- Covers the gearmotor that turns a robot arm's turret. It lies above the deck, in rain, hose water and the odd knock.
- Datum: the face of the 78 mm collar at the gearbox end, on the motor's axis.
- From that face a 66.7 mm spigot stands out 24 mm. It has two opposite radial M4 threads at 10 mm.
- The motor's flange, on the spigot's end, is 66.4 mm in diameter and 8 mm thick. The rest is 50 mm in diameter and ends 219 mm from the datum. Its 6 mm lead runs beside it and reaches 31.5 mm from the axis.
- The far end is closed by a plug with a 66.7 mm spigot, 12 mm long, with two opposite radial M4 threads 6 mm from its shoulder.
- Both ends are fitted on a film of flange sealant, and the screws with a sealing thread locker.
- It carries no drive load. 40 a year.

This is a weather and knock guard with a round spigot at each end, so plain drawn tube does the job: 6061-T6, 70 mm outside with a 1.5 mm wall. The 67 mm bore slides over both spigots with 0.3 mm of play, which the sealant fills against hose water, and leaves 2 mm beside the motor's lead. It weighs under 300 g.

The tube is sawn to 331 mm, which leaves 100 mm between the motor's end and the plug. Two pairs of 4.5 mm holes, 10 mm from one end and 6 mm from the other, take the M4 screws and are drilled in a jig. Since the screws are radial, the cover draws straight off the motor once they are out and a twist has broken the sealant, and the gearbox stays closed.

The part in build123d (millimetres):

```python
"""Turret motor cover."""

import math
from types import SimpleNamespace as Sizes
from build123d import *

TIGHT = 0.012  # a bearing's seat on its shaft, k5 to m5
CLEAR = {3: 3.4, 4: 4.5, 5: 5.5, 6: 6.6, 8: 9, 10: 11}  # ISO 273, medium
CONE_KEY = (10, 8, 22)
SHOULDER_KEY = (14, 9, 45)
LARGE_KEY = (5, 5, 16)
SMALL_KEY = (3, 3, 12)
KEY_RUN_OUT = 3
TURRET_Y, TURRET_WORM_Z, SHOULDER_Z = -15, 330, 515
UPPER_ARM = 695
FOREARM = 712
LEAN = 38.5
DIP = 44.5
SHOULDER_X, UPPER_X, FOREARM_X = -55, -230, -110
TUBE_OFFSET = 50  # from a worm's plane to the tube that carries its housing
ELBOW_X, WRIST_X = UPPER_X + TUBE_OFFSET, FOREARM_X - TUBE_OFFSET
BIG = Sizes(name="Large", module=3.5, d=31.5, thread=44, face=11.5, bearing=(17, 40, 12), half=66, box=26, bolt=20.5, screw=4, bell=44, flange=8,
            collar=(78, 20), end=(70, 5), cover=70, wall=1.5, motor=50, stub=16, key=LARGE_KEY, run_out=0, coupling=26, tight=TIGHT, lead_at=28.5, lead=6, way=(18, 10), well=11)
SMALL = Sizes(name="Small", module=2, d=18, thread=30, face=7, bearing=(10, 26, 8), half=46, box=18, bolt=13.5, screw=3, bell=34, flange=5,
              collar=(49.5, 6), end=(54, 24), cover=48, wall=1.5, motor=32, stub=9, key=SMALL_KEY, run_out=KEY_RUN_OUT, coupling=17, tight=0.01, lead_at=18.5, lead=5, way=(16, 8.5), well=10)
RACE_TO = 40
C90 = Sizes(name="Disc spring 90", d=90, bore=46, t=2.5, free=5.7, fitted=3.7, kN=7.2)
C70 = Sizes(name="Disc spring 70", d=70, bore=40.5, t=1.8, free=4, fitted=2.95, kN=2.9)
TURRET = Sizes(name="Turret", worm=BIG, teeth=27, r=71, top=RACE_TO + 2, cavity=110, room=61, seat=38, key=CONE_KEY, key_at=0, cone=32, spring=C90, cover=331,
               pcd=131, cap_screw=5, cap_angles=[22.5 + 45 * k for k in range(8)], watts=150)
SHOULDER = Sizes(name="Shoulder", worm=BIG, teeth=31, r=74, top=29, cavity=119, room=48, seat=50, key=SHOULDER_KEY, key_at=11.5, cover=311,
                 pcd=134, cap_screw=6, cap_angles=[0, 45, 135, 180, 225, 270, 315], watts=250,
                 bearing=(60, 95, 23), bearing_at=94, seal=(70, 90, 10), flange=98, flange_t=12, flange_pcd=82, flange_screw=8)
ELBOW = Sizes(name="Elbow", worm=BIG, teeth=27, r=62, top=29, cavity=105, room=50, seat=38, key=CONE_KEY, key_at=0, cone=32, spring=C90, cover=241,
              pcd=114, cap_screw=5, cap_angles=[60 * k for k in range(6)], watts=150,
              bearing=(40, 62, 15), bearing_at=23, seal=(45, 62, 7), flange=67, flange_t=9, flange_pcd=54, flange_screw=6)
WRIST = Sizes(name="Wrist", worm=SMALL, teeth=33, r=48, top=24, cavity=73, room=41, seat=38, key=CONE_KEY, key_at=-1.3, cone=26, spring=C70, cover=231,
              pcd=84, cap_screw=4, cap_angles=[60 * k for k in range(6)], watts=60,
              bearing=(40, 62, 15), bearing_at=34, seal=(45, 62, 7), flange=88, flange_t=18)


def polar(r, angle, at=(0, 0)):
    return at[0] + r * math.cos(math.radians(angle)), at[1] + r * math.sin(math.radians(angle))


def disc(d, *points):
    with BuildSketch() as sketch:
        with Locations(*(points or [(0, 0)])):
            Circle(d / 2)
    return sketch.sketch


WAY = {"x": Vector(1, 0, 0), "y": Vector(0, 1, 0), "z": Vector(0, 0, 1)}


def across(axis, level):
    if isinstance(axis, Plane):
        return axis.offset(level)
    return {"x": Plane.YZ.offset(level), "y": Plane.XZ.offset(-level), "z": Plane.XY.offset(level)}[axis]


def along(axis):
    return axis.z_dir if isinstance(axis, Plane) else WAY[axis]


def pad(sketch, start, end, axis="z", mode=Mode.ADD):
    extrude(across(axis, start) * sketch, amount=end - start, dir=along(axis), mode=mode)


def cut(sketch, start, end, axis="z"):
    pad(sketch, start, end, axis, Mode.SUBTRACT)


def holes(points, d, start, end, axis="z"):
    cut(disc(d, *points), start, end, axis)


def radial(count, first=0):
    """Planes that face outward round z; each one's y runs along z."""
    return [Plane((0, 0, 0), (*polar(1, a + 90), 0), (*polar(1, a), 0)) for a in (first + 360 * k / count for k in range(count))]


def make_tube(d, wall, length, levels, count, size, first=0):
    """Drawn tube with rings of screw holes."""
    with BuildPart() as part:
        pad(disc(d) - disc(d - 2 * wall), 0, length)
        for plane in radial(count, first):
            holes([(0, z) for z in levels], CLEAR[size], d / 2, d / 2 - wall - 2, plane)
    return part.part


UP = (0, 0, 1)
OUT = (1, 0, 0)


def frame(origin, z, x):
    return Location(Plane(origin, x, z))


def point(place, at=(0, 0, 0)):
    return [round(v, 4) for v in (place * Pos(*at)).position]


UPPER_WAY, FOREARM_WAY = Vector(0, *polar(1, 90 + LEAN)), Vector(0, *polar(1, 180 + DIP))
UPPER = frame((UPPER_X, TURRET_Y, SHOULDER_Z), UPPER_WAY, OUT)
ELBOW_AT = point(UPPER, (0, 0, UPPER_ARM))[1:]
FORE = frame((FOREARM_X, *ELBOW_AT), FOREARM_WAY, OUT)
WRIST_AT = point(FORE, (0, 0, FOREARM))[1:]
TURRET.place = frame((0, TURRET_Y, TURRET_WORM_Z), UP, (0, 1, 0))
SHOULDER.place = frame((SHOULDER_X, TURRET_Y, SHOULDER_Z), (-1, 0, 0), (0, 1, 0))
ELBOW.place = frame((ELBOW_X, *ELBOW_AT), OUT, -UPPER_WAY)
WRIST.place = frame((WRIST_X, *WRIST_AT), (-1, 0, 0), -FOREARM_WAY)
TURRET.angle, SHOULDER.angle, ELBOW.angle, WRIST.angle = 0, -90 - LEAN, 270 + DIP - LEAN, 90 + DIP  # of the next link, in the joint's frame
joint = TURRET

result = make_tube(joint.worm.cover, joint.worm.wall, joint.cover, (10, joint.cover - 6), 2, 4)
```
